Between the roll bearing and the wrist of a 3 m robot arm, this link spans 855 mm from face to face and should be light, since its weight loads every joint behind it. Its root meets a 158 mm steel flange with a 96 mm pilot 4 high, an 8 mm pin hole at radius 68 and six M10 threads, in three pairs 120 degrees apart, each pair 38 mm apart and 66 from the axis; its front meets a 132 mm aluminium neck with an 86 mm pilot 4 high, a pin hole at radius 56 and six M8 threads on a 117 circle. Seen from the wrist and counted anticlockwise from the right, the root's pairs lie at 46, 166 and 286 degrees and its pin hole at 120; the front's threads lie at 30 and every 60 from there, and its pin hole at 0. At peak the root sees 2,900 N m of bending and 280 of torque; inside, cables lie in turns 71 mm across, and a rubber bush for an 80 mm seat, 48 long, holds their plugs just behind the front pilot. We build 300 a year, for indoor use.

A hollow, tapering link at 300 a year suits a sand casting round one long core. A356, heat treated to T6, keeps it light.

The tube narrows to 100 mm outside and 80 inside, which still passes the cable turns. Even the full root moment gives 2,900,000 / 58,000 mm³ = 50 MPa there. Toward the root it flares in tangent arcs, so there is no sudden step.

The screws go in from outside, through flat-floored scallops milled into both ends. They bear on hardened washers, because the heads alone would press too hard on aluminium. At the front, six ribs run between the scallops and carry the load past them to the end face.

Each end is faced, bored and drilled in one set-up: pilots of 96 and 86 H7, 5 deep, and an 8 mm pin hole. Behind the front pilot an 80 mm seat has a floor that stops the cable bush. Two small posts stand on top of the tube.

CAD program (CadQuery, mm):

```python
"""Forearm, along x: its root face lies at x = 480 and its front face at x = 1335. z is up, and angles run from y toward z."""

import math
import cadquery as cq

CLEAR = {8: 9, 10: 11}
DRILL_POINT = 118
WASHER = {8: 15, 10: 18}  # ISO 7092, 300 HV: under the screw heads that bear on the aluminium forearm
DOWEL = 8
DOWEL_SINK = (2.5, 1.5)
WRIST_BUSH = (80, 48)
FOREARM_X, FOREARM_WALL = (480, 1335), 9
FOREARM_ROWS = [(496, 79), (524, 71), (562, 61), (615, 56), (700, 54), (880, 51.5), (1050, 50), (1250, 50)]
FLARE_ARCS = 4
NOSE_R, NOSE_X = 66, 1311
RIBS, RIB_X, RIB_TOP, RIB_FLANK = 6, (995, 1065), 12, 35
ROOT_PAIRS, ROOT_R, ROOT_SPREAD, ROOT_SEAT = (46, 166, 286), 66, 19, 500  # pairs of screws: their angles, height, half spacing, seat
NOSE_PCD, NOSE_SEAT, SCALLOP_CORNER, SCALLOP_LONG = 117, 1321, 4.5, (100, 72)
ROOT_BORE, NOSE_BORE, ROOT_PILOT, NOSE_PILOT, PILOT_HIGH = 90, 72, 96, 86, 4
FOREARM_POSTS = ((722, 85), (1046, 88))


def tan(angle):
    return math.tan(math.radians(angle))


def polar(r, angle, x=0, y=0):
    return x + r * math.cos(math.radians(angle)), y + r * math.sin(math.radians(angle))


def radial(angle, x=0):
    """A plane on the forearm's axis whose normal points out at that angle."""
    return cq.Plane(origin=(x, 0, 0), xDir=(1, 0, 0), normal=(0, *polar(1, angle)))


NOSE_ANGLES = [30 + 60 * k for k in range(6)]
ROOT_DOWEL, NOSE_DOWEL = polar(68, 120), polar(56, 0)
WRIST_BUSH_X = FOREARM_X[1] - PILOT_HIGH - WRIST_BUSH[1]
SCALLOPS = [(angle, x, way, offset, height - WASHER[m] / 2 - 0.5, WASHER[m] + 2 * SCALLOP_CORNER)
            for angles, x, way, offsets, height, m in ((ROOT_PAIRS, ROOT_SEAT, 1, (-ROOT_SPREAD, ROOT_SPREAD), ROOT_R, 10), (NOSE_ANGLES, NOSE_SEAT, -1, (0,), NOSE_PCD / 2, 8))
            for angle in angles for offset in offsets]


def forearm_skin():
    start, end = FOREARM_X
    profile = cq.Workplane("XY").moveTo(end, 0).lineTo(end, NOSE_R).lineTo(NOSE_X, NOSE_R)
    for x, r in reversed(FOREARM_ROWS[FLARE_ARCS:]):
        profile = profile.lineTo(x, r)
    # The tube flares to its root in tangent arcs
    for row in reversed(FOREARM_ROWS[:FLARE_ARCS]):
        profile = profile.tangentArcPoint(row, relative=False)
    skin = profile.lineTo(start, FOREARM_ROWS[0][1]).lineTo(start, 0).close().revolve(360, (0, 0, 0), (1, 0, 0))

    foot = RIB_TOP / 2 + 22 * tan(RIB_FLANK)
    rib_start = RIB_X[0] - 20
    limit = (
        cq.Sketch()
        .polygon([(rib_start, 0), (rib_start, 45), (RIB_X[1], NOSE_R + 1), (end, NOSE_R + 1), (end, 0), (rib_start, 0)])
        .vertices(cq.selectors.NearestToPointSelector((RIB_X[1], NOSE_R + 1, 0)))
        .fillet(150)
    )
    envelope = cq.Workplane("XY").placeSketch(limit).revolve(360, (0, 0, 0), (1, 0, 0))
    rib = (
        cq.Workplane("YZ", origin=(rib_start, 0, 0))
        .polyline([(NOSE_R - 23, -foot), (NOSE_R - 1, -RIB_TOP / 2), (NOSE_R - 1, RIB_TOP / 2), (NOSE_R - 23, foot)])
        .close()
        .extrude(NOSE_X - RIB_X[0] + 24)
        .edges("|X").edges(">Y").fillet(4)
        .intersect(envelope)
    )
    for k in range(RIBS):
        skin = skin.union(rib.rotate((0, 0, 0), (1, 0, 0), 360 * k / RIBS))

    for x, z in FOREARM_POSTS:
        post = (
            cq.Workplane("XZ", origin=(x, 0, 0))
            .polyline([(0, 44), (9, 44), (6.5, z), (0, z)])
            .close()
            .revolve(360, (0, 0, 0), (0, 1, 0))
            .faces(">Z").edges().fillet(2)
        )
        skin = skin.union(post)
    return skin


def forearm_room():
    """The bore, with the pilots at both ends and the seat of the wrist bush."""
    start, end = FOREARM_X
    root, nose, bush = ROOT_PILOT / 2, NOSE_PILOT / 2, WRIST_BUSH[0] / 2
    root_floor, nose_floor = start + PILOT_HIGH + 1, end - PILOT_HIGH - 1
    rows = [(x, min(r - FOREARM_WALL - 1, ROOT_BORE / 2)) for x, r in FOREARM_ROWS[3:]]
    profile = [
        (start, 0), (start, root + 0.8), (start + 0.8, root), (root_floor, root), (root_floor, ROOT_BORE / 2),
        *rows,
        (WRIST_BUSH_X - 10, NOSE_BORE / 2), (WRIST_BUSH_X, NOSE_BORE / 2),
        (WRIST_BUSH_X, bush), (nose_floor - 1.5, bush), (nose_floor, bush + 1.5),
        (nose_floor, nose), (end - 0.8, nose), (end, nose + 0.8), (end, 0),
    ]
    return cq.Workplane("XY").polyline(profile).close().revolve(360, (0, 0, 0), (1, 0, 0))


def scallop(angle, x, way, offset, floor, wide):
    long = SCALLOP_LONG[way < 0]
    return (
        cq.Workplane(radial(angle, x))
        .workplane(offset=floor)
        .center(way * long / 2, offset)
        .placeSketch(cq.Sketch().rect(long, wide).vertices().fillet(SCALLOP_CORNER))
        .extrude(30)
    )


def dowel_hole():
    """The hole that a dowel is pressed into, up to its collar; from the origin along x."""
    r, core, collar, sink = DOWEL / 2, (DOWEL - 0.2) / 2, (DOWEL + DOWEL_SINK[0]) / 2, DOWEL_SINK[1]
    depth = DOWEL + 1 + sink
    drilled = depth + 2
    return (
        cq.Workplane("XY")
        .polyline([(0, 0), (0, collar), (sink, collar), (sink, r), (depth, r), (depth, core),
                   (drilled, core), (drilled + core / tan(DRILL_POINT / 2), 0)])
        .close()
        .revolve(360, (0, 0, 0), (1, 0, 0))
    )


forearm = forearm_skin().cut(forearm_room())
for row in SCALLOPS:
    forearm = forearm.cut(scallop(*row))

# Root screws
root_spots = [polar(side * ROOT_SPREAD, angle - 90, *polar(ROOT_R, angle)) for angle in ROOT_PAIRS for side in (-1, 1)]
root_screws = (
    cq.Workplane("YZ", origin=(FOREARM_X[0], 0, 0))
    .pushPoints(root_spots)
    .circle(CLEAR[10] / 2)
    .extrude(ROOT_SEAT - FOREARM_X[0])
)

# Wrist screws
wrist_screws = (
    cq.Workplane("YZ", origin=(NOSE_SEAT, 0, 0))
    .pushPoints([polar(NOSE_PCD / 2, angle) for angle in NOSE_ANGLES])
    .circle(CLEAR[8] / 2)
    .extrude(FOREARM_X[1] - NOSE_SEAT)
)

root_dowel = dowel_hole().translate((FOREARM_X[0], *ROOT_DOWEL))
wrist_dowel = dowel_hole().rotate((0, 0, 0), (0, 0, 1), 180).translate((FOREARM_X[1], *NOSE_DOWEL))

result = forearm.cut(root_screws).cut(wrist_screws).cut(root_dowel).cut(wrist_dowel)
```
